This cap keeps mist and dust off the encoder at the back of a servo motor, and lets one cable out at the top. Datum: the seat on the rear bracket, and the axis; rearward is plus.

- Bracket: 79 mm square with hollowed corners; spigot 72.95 × 6 with an O-ring. Four M3 threads at radius 40.25, from 60° to the horizontal, anticlockwise seen from behind, 7 mm deep from the seat.
- Inside: the encoder is 56 mm across and reaches to 30. Its mounts span 70 mm up to 14.
- Cable outlet on top at 10: base 23 × 12, two M3 screws 16 apart that enter 4 mm. A rubber bush, 9.4 mm across, is squeezed into the opening. The cable's nine-way plug, 12.5 × 5.3 × 3.7 mm, must pass through end on, and its cores run rearward inside.
- Room: 49 mm long, 80 mm square.
- IP55, 20,000 a year.

A deep closed cap with screw lobes calls for die casting at this volume. I use A380 with 0.75° of draft outside and 1.2° inside.

The cover is 34 mm long, with a 3 mm end wall, which leaves 1 mm over the encoder. The rim needs precision: it is faced and bored to 73 mm, 6.3 deep, with a chamfer to lead the O-ring in.

Four notches bring the screw seats forward to 24 mm from the rim, so M3 × 30 screws enter 6 mm of the 7 mm threads, and the heads lie within the outline.

The drafted top isn't level, so a seat for the outlet is milled at 39 mm from the axis. Its 9 mm hole squeezes the bush and still passes the plug end on. The wall under its screws is about 4 mm, too thin for threads 4.8 mm deep. Two ribs inside thicken it and keep the holes blind, and the cable's cores run between them.

The part in CadQuery (millimetres):

```python
"""Encoder cover."""

import math
import cadquery as cq

FLANGE = 80
BODY, RELIEF, RELIEF_R, EDGE_R = 79, 25, 9, 2
COVER_AT = 111
END_AT = 145
COVER_L = END_AT - COVER_AT
LOBE_R, COVER_SCREW_ANGLE = 40.25, 60
TIE_ANGLE = 30
STOCK = 0.5
DRAFT_OUT = 1.5
SPIGOT_D = 73
LEAD_IN = 0.5
PITCH = {2: 0.4, 2.5: 0.45, 3: 0.5, 4: 0.7}
CLEAR = {2: 2.4, 2.5: 2.9, 3: 3.4, 4: 4.5}
COVER_DRAFT, COVER_EDGE, NOTCH_AT, NOTCH_R = 0.75, 1.5, 135, 3.3
COVER_WALL, COVER_BORE_L, COVER_CORE_DRAFT = 3, 6.3, 1.2
COVER_RIB_W, COVER_RIB_Y, COVER_RIB_Z, OUTLET_THREAD = 7.2, 31.3, 7, 4.8
TOP = BODY / 2
OUTLET_AT = 121
OUTLET_L = 23
OUTLET_W = 12
OUTLET_SCREWS = 16
OUTLET_SEAT, OUTLET_SEAT_R, OUTLET_HOLE = 39, 3, 9  # the hole passes the encoder's plug end on


def polar(radius, angle):
    return radius * math.cos(math.radians(angle)), radius * math.sin(math.radians(angle))


def lobes(angle, radius=LOBE_R):
    return [polar(radius, angle + 90 * k) for k in range(4)]


def lean(height, angle):
    """How far a drafted wall moves over its height."""
    return height * math.tan(math.radians(angle))


def turned(*points):
    """A round piece, from the (diameter, z) corners of its half section."""
    section = cq.Workplane("XZ").polyline([(d / 2, z) for d, z in points]).close()
    return section.revolve(360, (0, 0, 0), (0, 1, 0))


def rounded(length, width, radius):
    return cq.Sketch().rect(length, width).vertices().fillet(radius)


def tap_drill_depth(size, depth):
    """Depth of the drill's full diameter under a blind thread."""
    return depth + 1.6 * PITCH[size]


def tapped(size, depth):
    """A blind tapped hole from z = 0 down, with the drill's point."""
    core, drilled = size - PITCH[size], tap_drill_depth(size, depth)
    return turned((0, 0), (size, 0), (size, -depth), (core, -depth), (core, -drilled), (0, -drilled - lean(core / 2, 20)))


def body_outline():
    s, a = TOP, RELIEF
    corners = [
        (s, -a), (s, a), (a, a), (a, s), (-a, s), (-a, a), (-s, a),
        (-s, -a), (-a, -a), (-a, -s), (a, -s), (a, -a), (s, -a),
    ]
    return (
        cq.Sketch()
        .polygon(corners)
        .vertices("not (>X or <X or >Y or <Y)")
        .fillet(RELIEF_R)
        .reset()
        .vertices(">X or <X or >Y or <Y")
        .fillet(EDGE_R)
        .reset()
    )


def body_block(start, end, angle):
    """A length of the body's section, drafted from start toward end."""
    return cq.Workplane("XY", origin=(0, 0, start)).placeSketch(body_outline()).extrude(end - start, taper=angle)


def encoder_cover_casting():
    """As it leaves the die, which parts at the rim."""
    deep, notch, (x, y) = COVER_L - COVER_WALL, NOTCH_AT - COVER_AT, polar(LOBE_R, COVER_SCREW_ANGLE)
    mouth = SPIGOT_D - 0.7
    casting = body_block(-STOCK, COVER_L, COVER_DRAFT).faces(">Z").edges().fillet(COVER_EDGE - 0.3)
    room = turned((0, -STOCK), (mouth, -STOCK), (mouth - 2 * lean(deep + STOCK, COVER_CORE_DRAFT), deep), (0, deep))
    casting = casting.cut(room.faces(">Z").edges().fillet(1.5))
    # two ribs keep the outlet's screw holes blind
    ribs = (
        cq.Workplane("XY", origin=(0, 0, deep + 1))
        .pushPoints([(side * OUTLET_SCREWS / 2, COVER_RIB_Y + 7 / 2) for side in (-1, 1)])
        .placeSketch(rounded(COVER_RIB_W, 7, 1.5))
        .extrude(COVER_RIB_Z - deep - 1, taper=COVER_CORE_DRAFT)
    )
    casting = casting.union(ribs)
    # notches for the four screws
    pocket = (
        cq.Workplane("XY", origin=(x - NOTCH_R + 7, y - NOTCH_R + 7, notch))
        .placeSketch(rounded(14, 14, NOTCH_R))
        .extrude(COVER_L - notch, taper=-DRAFT_OUT)
    )
    for k in range(4):
        casting = casting.cut(pocket.rotate((0, 0, 0), (0, 0, 1), 90 * k))
    # the lobes are cored
    for px, py in lobes(COVER_SCREW_ANGLE):
        casting = casting.cut(cq.Solid.makeCone(2.4, CLEAR[3] / 2, notch + STOCK, cq.Vector(px, py, -STOCK)))
    for px, py in lobes(TIE_ANGLE):
        casting = casting.cut(cq.Solid.makeCone(2.6, 1.8, notch, cq.Vector(px, py, -STOCK)))
    return casting


COVER_BORE = [(SPIGOT_D + 0.7, 0), (SPIGOT_D, 1), (SPIGOT_D, COVER_BORE_L), (SPIGOT_D - 1.4, COVER_BORE_L + LEAD_IN)]

cover = encoder_cover_casting().cut(
    turned((0, -1), (2 * FLANGE, -1), (2 * FLANGE, 0), *COVER_BORE, (0, COVER_BORE[-1][1]))
)
top = cq.Plane(origin=(0, OUTLET_SEAT, OUTLET_AT - COVER_AT), xDir=(1, 0, 0), normal=(0, 1, 0))
# level seat of the cable outlet
cover = cover.cut(cq.Workplane(top).placeSketch(rounded(OUTLET_L + 1, OUTLET_W + 1, OUTLET_SEAT_R)).extrude(1))
cover = cover.cut(cq.Workplane(top).circle(OUTLET_HOLE / 2).extrude(-6))
screw_hole = tapped(3, OUTLET_THREAD).val()
for side in (-1, 1):
    cover = cover.cut(screw_hole.moved(cq.Location(top) * cq.Location((side * OUTLET_SCREWS / 2, 0, 0))))

result = cover
```
